This is the bottom of a gas-burner cabinet whose ten burners, 26.6 kW together, draw their air from inside.

- Datum: the spit's middle plane (x) and the cabinet's front edge (y, backward), in mm.
- The walls stand on it. Front panel: (-240, 0), (-206, 0), (-25, 114), (25, 114), (206, 0), (290, 0). Right wall: on to (307, 214) and (307, 264). Left wall: (-240, 64), (-201, 194), (-201, 264). All are 2 mm stainless sheet.
- Two heat wings turn on 4 mm pins at (-222, -12) and (232, -12). The floor only guides the pins; the wings hang from above.
- A 10 mm wide bar lies on the floor from x = 150 to the right wall, at y = 102 to 112. It carries the tilt screw's force, and its inner end presses down with about 120 N.
- Air must rise behind the burners, at y above 120.
- 150 a year.

Since the walls only need an edge to stand on, the floor stays flat: 2 mm stainless 304, laser-cut to the cabinet's plan and welded to the walls. No flanges means no bends to match along the V.

Two ears, 22 mm wide, reach out 23 mm from the front edge to the wing pins. Their 4.3 mm holes leave the pins 0.3 mm of play, enough to turn freely.

Twelve slots of 10 x 80 mm let the air in, about 94 cm² in all. Burning 26.6 kW of natural gas takes roughly 7.5 litres of air a second, which passes them at 0.8 m/s. The slots begin at y = 154, behind the V and 42 mm behind the bar, so the sheet under the bar stays whole.

The cut edges are broken by 0.2 mm.

The model, in CadQuery:

```python
"""Bank floor. Here y counts from the spit's axis: the cabinet's front edge, the brief's y = 0, lies at y = 376."""

import cadquery as cq

EDGE_BREAK = 0.2  # on the cut edges of outer panels that are too large for the tumbler
LEFT_CHEEK_X, RIGHT_CHEEK_X = -207, 307  # the left faces of the two upright plates that carry the cabinet between them
BANK_FRONT = 376
BANK_BACK = 640
BANK_FLOOR = 347
BANK_LEFT = -240
BANK_RIGHT = 290
VEE_IN, VEE_OUT, VEE_Y, CREASE_Y = 25, 206, 490, 590
BANK_FACE = [(BANK_LEFT, BANK_FRONT), (-VEE_OUT, BANK_FRONT), (-VEE_IN, VEE_Y), (VEE_IN, VEE_Y), (VEE_OUT, BANK_FRONT), (BANK_RIGHT, BANK_FRONT)]
LEFT_SIDE = [(BANK_LEFT, BANK_FRONT + 2), (BANK_LEFT, 440), (LEFT_CHEEK_X + 6, 570), (LEFT_CHEEK_X + 6, BANK_BACK)]
RIGHT_SIDE = [(BANK_RIGHT, BANK_FRONT + 2), (RIGHT_CHEEK_X, CREASE_Y), (RIGHT_CHEEK_X, BANK_BACK)]
LEFT_WING, RIGHT_WING = (-222, 364), (232, 364)


def break_edges(panel, edge):
    """Chamfers the cut edges of a sheet on both faces. Round holes stay square."""
    return panel.faces("|Z").edges("%LINE").chamfer(edge)


def bank_end(start, end, pivot):
    """The plan of the cabinet, with an ear for each wing."""
    ears = [[(x - 11, BANK_FRONT), (x - 11, y - 11), (x + 11, y - 11), (x + 11, BANK_FRONT)] for x, y in (LEFT_WING, RIGHT_WING)]
    outline = BANK_FACE[:1] + ears[0] + BANK_FACE[1:5] + ears[1] + BANK_FACE[5:] + RIGHT_SIDE[1:] + LEFT_SIDE[:0:-1]
    slots = (  # air rises past the jets and the taps
        cq.Workplane("XY", origin=(30, 570, start))
        .rarray(30, 1, 12, 1)
        .rect(10, 80)
        .extrude(end - start)
        .edges("|Z")
        .fillet(4)
    )
    return (
        cq.Workplane("XY", origin=(0, 0, start))
        .polyline(outline)
        .close()
        .extrude(end - start)
        .edges("|Z")
        .edges("<Y")
        .fillet(10)
        .faces(">Z")
        .workplane(origin=(0, 0, end))
        .pushPoints([LEFT_WING, RIGHT_WING])
        .hole(pivot + 0.3)
        .cut(slots)
    )


floor = bank_end(BANK_FLOOR - 2, BANK_FLOOR, 4)
result = break_edges(floor, EDGE_BREAK)
```
